- An ornamental washer on the side of an iron padlock's body, one at the front and one at the back.
- It lies on an upright side 18 mm high, whose upper and lower corners are rounded to 2.5 mm; the middle 14.4 mm is flat.
- A rivet with a 4 mm shank passes through its middle, at mid-height of the side, and clamps it.
- The front rivet head is a four-petalled flower, 12.8 mm across its diagonals. The back head is round, 6.5 mm across. The patch should show all round both.
- The hole in the body behind it is 4.2 mm.
- It carries only the rivet's clamping force.
- Sheltered use, oiled yearly, dark iron look.
- 120 a year.

This is a flat piece with a fancy edge, which suits laser cutting from 1.5 mm mild steel sheet. The outline costs little extra and needs no die.

It is 15.5 mm square, so above and below only the tips of its teeth reach past the flat, by about 0.6 mm. Saw teeth run round the edge, 2.2 mm apart and 0.9 mm deep. They are wider than the sheet is thick, so the laser cuts them cleanly. Their roots lie 6.85 mm from the centre, outside the petals, which reach 5.35 mm toward each side. The serration therefore stays in view.

The 4.2 mm hole matches the one in the body and lets the 4 mm shank pass freely. Front and back use the same piece. It is tumbled, blackened and oiled.

The part in OpenSCAD (millimetres):

```openscad
// Patch.

$fn = 96;

SHEET = 1.5;
PATCH = 15.5;
PATCH_TEETH = 7;
PATCH_TOOTH = 0.9;
RIVET_HOLE = 4.2;

// A square with saw teeth all round.
function patch_outline() =
    let (
        half = PATCH / 2,
        step = PATCH / PATCH_TEETH / 2,
        row = [
            for (i = [0, each [2 : 2 * PATCH_TEETH - 2]])
                [half - PATCH_TOOTH * (i % 2), i * step - half]
        ]
    )
    concat(
        row,
        [for (p = row) [-p[1], p[0]]],
        [for (p = row) [-p[0], -p[1]]],
        [for (p = row) [p[1], -p[0]]]
    );

module patch() {
    linear_extrude(height = SHEET)
        difference() {
            polygon(patch_outline());
            circle(d = RIVET_HOLE);
        }
}

patch();
```
